- Elastic body of a vacuum pump's diaphragm: it seals the chamber, and guides the rod's top, which leans 2.2°.
- Moves ±3.5 mm at 1,400 rpm, against full vacuum or 1 bar gauge. Water, ethanol and acetone vapour lie above.
- Datum: the gas face at the rim. A 0.25 PTFE film covers that face; a 0.35 fabric, 91 across, lies under it.
- A steel disc, 56 x 6.35, starts 2 below the datum and has six 6.5 mm holes. Its stud's 14 mm collar ends at 9.5, where a 60 mm support disc bears.
- A flat plate clamps the rim from above. The seat below has a recess 93.4 across and 1.6 deep, with a groove from 89.4 to 93.4 across, 2.6 deep. Inside 87 its edge rounds away.
- The chamber's roof is flat over at least the middle 58 mm.
- 6,000 a year.

Rubber must bond to disc, fabric and film at once, so all are laid in one compression mould and the FKM is vulcanised round them. The film keeps acetone, which swells FKM, off the rubber.

- **Crown:** 58 mm across, so that it stays under the roof's flat. Rubber covers the disc by 1.4 mm above and keys through its six holes. Below, it ends flush with the stud's collar, so the support disc backs it without crushing it.
- **Web:** 14.5 mm wide and 1.8 thick with its layers, 1.2 of that rubber. A fold 1.8 high gives it spare length for the stroke, and bulges toward the gas, the way vacuum pulls.
- **Root:** the web's underside runs into the crown's side in an arc, which avoids a sharp corner where it bends.
- **Rim:** 93 mm across. The recess squeezes its 1.2 mm of rubber by 0.2, or 17%. A bead, 3 mm deep in all, sits in the groove and stops the rim from being pulled inward.

CAD program (FreeCAD, mm):

```python
"""Diaphragm. The rubber. It is vulcanised onto the core, and through the fabric's weave onto the etched film."""

from math import cos, radians, sin
import FreeCAD as App
import Part
from FreeCAD import Vector

chamber_r = 43.5
crown_r = 29
fold_h = 1.8
facing_t, fabric_t, web_t = 0.25, 0.35, 1.8  # PTFE film, fabric, and the whole web with its rubber
root_z = -4.3  # where the web's underside runs out into the crown's side
fabric_r = 45.5  # the rubber closes round the fabric's edge, so that no air wicks along it
rim_r = 46.5
rim_t = 3
rim_seat_r = 46.7
bead_w = 2
core_d, core_t, core_top, key_hole_d, key_hole_r, key_holes = 56, 6.35, -2, 6.5, 20, 6
neck_d, core_foot = 14, -9.5


def make_core():
    """A steel disc that keeps the crown flat; the rubber keys through its holes."""
    z = core_top - core_t
    core = Part.makeCylinder(core_d / 2, core_t, Vector(0, 0, z))
    holes = []
    for k in range(key_holes):
        a = radians(360 / key_holes * k)
        holes.append(Part.makeCylinder(key_hole_d / 2, core_t, Vector(key_hole_r * cos(a), key_hole_r * sin(a), z)))
    return core.cut(holes)


def fold(z):
    """Points across the web, z under its face. The fold gives it the length for the stroke, and bulges the way that vacuum pulls."""
    return [Vector(crown_r + (chamber_r - crown_r) * k / 6, 0, z + fold_h * sin(radians(30 * k)) ** 2) for k in range(7)]


def spline(points, start, end):
    """A smooth edge through the points, with its tangents at the start and the end."""
    curve = Part.BSplineCurve()
    curve.interpolate(Points=points, InitialTangent=start, FinalTangent=end)
    return curve.toShape()


def tangent_arc(start, end, tangent):
    """An arc from start to end that leaves start along the tangent."""
    chord = end - start
    way = Vector(tangent).normalize() + Vector(chord).normalize()
    middle = start + way * (chord.Length / way.Length ** 2)
    return Part.Arc(start, middle, end).toShape()


top, under, bead = -facing_t - fabric_t, fold(-web_t)[1:], rim_seat_r - bead_w + 0.2
root_end = Vector(crown_r + 0.6, 0, root_z)

face_fold = spline(fold(top), Vector(1, 0, 0), Vector(1, 0, 0))
rim = Part.makePolygon([
    Vector(chamber_r, 0, top),
    Vector(fabric_r, 0, top),
    Vector(fabric_r, 0, -facing_t),
    Vector(rim_r, 0, -facing_t),
    Vector(rim_r, 0, -rim_t),
    Vector(bead + 0.2, 0, -rim_t),
    Vector(bead, 0, -web_t),
    under[-1],
])
web = spline(under, Vector(1, 0, 0.3), Vector(1, 0, 0))
root = tangent_arc(under[0], root_end, Vector(-1, 0, -0.3))
crown = Part.makePolygon([
    root_end,
    Vector(crown_r + 0.4, 0, core_foot),
    Vector(0, 0, core_foot),
    Vector(0, 0, top),
    Vector(crown_r, 0, top),
])

profile = Part.Face(Part.Wire([face_fold, rim, web, root, crown]))
body = profile.revolve(Vector(0, 0, 0), Vector(0, 0, 1), 360)
neck = Part.makeCylinder(neck_d / 2, core_top - core_t - core_foot, Vector(0, 0, core_foot))

result = body.cut(make_core()).cut(neck)
Part.show(result)
```
